A small silicone valve lets soap out of a dish wand, and this ring clamps it in its holder.

All heights are from the step in the holder's pocket on which the ring lands. The pocket is 12.5 mm wide and 1.8 mm deep above the step; below the step it is 10.9 mm wide. The valve's flange, 10.5 mm across, stands 0.3 mm proud of the step before clamping. The valve is open in the middle, 6 mm wide, and soap comes to it from above through the ring. Once the ring is in, the holder's edge bears on the outer 0.8 mm of its top.

The squeezed flange pushes back with about 12 N. The ring lives in washing-up liquid at up to 70 °C. We use 500,000 a year.

The ring only has to stay flat and stiff under 12 N in soap. A plain injection moulding in copolyester does that, with many cavities in one mould.

Its outside is 12.3 mm, 0.1 mm a side inside the pocket, and its height of 1.8 mm ends level with the pocket's top. The lower face is flat from edge to hole: the outer part lands on the step and the inner part presses the flange down by 0.3 mm.

The hole is 7 mm, a little wider than the valve's opening, so it covers none of it and still leaves 1.75 mm of flange under the ring. A countersink to 9 mm on the soap's side leads thick liquid in. It stops 0.85 mm short of the holder's edge. There is no undercut, so the mould parts at the clamping face.

The part in OpenSCAD (millimetres):

```openscad
// Valve ring.

$fn = 96;

VALVE_CUP_D = 7;
VALVE_RING_D = 12.3;
VALVE_RING_H = 1.8;

csk_d = VALVE_CUP_D + 2;
csk_angle = 82;
csk_h = (csk_d - VALVE_CUP_D) / 2 / tan(csk_angle / 2);

rotate_extrude()
    polygon([
        [VALVE_CUP_D / 2, 0],
        [VALVE_RING_D / 2, 0],
        [VALVE_RING_D / 2, VALVE_RING_H],
        [csk_d / 2, VALVE_RING_H],
        [VALVE_CUP_D / 2, VALVE_RING_H - csk_h]
    ]);
```
